- The part centres and spaces a climbing robot's turning frame on its hub bearing.
- Datum: bearing axis, z = 0 on the face of the bearing's inner ring.
- Bearing side: inner ring with a 55 mm bore, 15 mm deep, and eight M5 threads on a 65 mm circle.
- Frame side: flat back at z = 8, with a 30 mm centring hole through its 20 mm thickness. Eight M5 screws come from the frame's front, through this part, into the ring.
- The bearing's outer ring stands still and begins at 85.5 mm diameter; nothing that turns may touch it.
- Loads: a tilting moment of 152 N m from one foot, and 19 N m of steering torque.
- Wet surroundings.
- Two a year.

Two centrings must share one axis, which makes this a lathe part. I turn both spigots in one chucking from 6061-T6 bar, then drill the bolt circle in a jig.

The lower spigot is 54.97 mm across and enters the bearing by 4 mm. The upper one is 29.94 mm across and enters the frame by 6 mm. Chamfers of 0.5 mm lead both in.

Between them a flange fills the 8 mm gap. At 78 mm across it leaves 3.75 mm of metal outside the screw holes and the same distance to the standing ring.

The eight holes are plain, 5.5 mm, so the screws clamp frame, flange and ring together. Under the full moment the most loaded screw sees 4 × 152 / (8 × 0.065) = 1.2 kN, and the flange itself is only pressed.

A 22 mm bore through the middle saves 18 g.

CAD program (FreeCAD, mm):

```python
"""Hub adapter."""

import math
import FreeCAD as App
import Part
from FreeCAD import Vector

CLEAR = {3: 3.4, 4: 4.5, 5: 5.5}  # clearance holes, ISO 273
LEAD_IN = 0.5
OUTER_Z = 192
HUB_PILOT = 30
SLIDER_Z = 162
SLIDER_T = 8
BEARING_BORE = 55
BEARING_B = 15
BEARING_PCI = 65
BEARING_HOLES = 8
BEARING_RECESS = 1
BEARING_Z = SLIDER_Z + SLIDER_T - BEARING_RECESS
ADAPTER_D, ADAPTER_BORE, ADAPTER_SPIGOTS = 78, 22, (4, 6)
ADAPTER_SPIGOT, ADAPTER_PILOT = BEARING_BORE - 0.03, HUB_PILOT - 0.06
ADAPTER_T = OUTER_Z - BEARING_Z - BEARING_B


def polar(r, angle):
    return r * math.cos(math.radians(angle)), r * math.sin(math.radians(angle))


def ring_of(d, count, start=0):
    return [polar(d / 2, start + k * 360 / count) for k in range(count)]


def turned(points):
    """A piece turned about Z from its half section (r, z)."""
    corners = [Vector(r, 0, z) for r, z in points]
    section = Part.Face(Part.makePolygon(corners + corners[:1]))
    return section.revolve(Vector(0, 0, 0), Vector(0, 0, 1), 360)


HUB_SCREWS = ring_of(BEARING_PCI, BEARING_HOLES)


def adapter_section():
    (low, high), c = ADAPTER_SPIGOTS, LEAD_IN
    ring, pilot, rim, bore = ADAPTER_SPIGOT / 2, ADAPTER_PILOT / 2, ADAPTER_D / 2, ADAPTER_BORE / 2
    top = ADAPTER_T + high
    return [(bore, -low), (ring - c, -low), (ring, c - low), (ring, 0), (rim - c, 0), (rim, c), (rim, ADAPTER_T - c), (rim - c, ADAPTER_T),
            (pilot, ADAPTER_T), (pilot, top - c), (pilot - c, top), (bore, top)]


adapter = turned(adapter_section())
holes = [Part.makeCylinder(CLEAR[5] / 2, ADAPTER_T + 2, Vector(x, y, -1)) for x, y in HUB_SCREWS]
adapter = adapter.cut(holes)

result = adapter
Part.show(result)
```
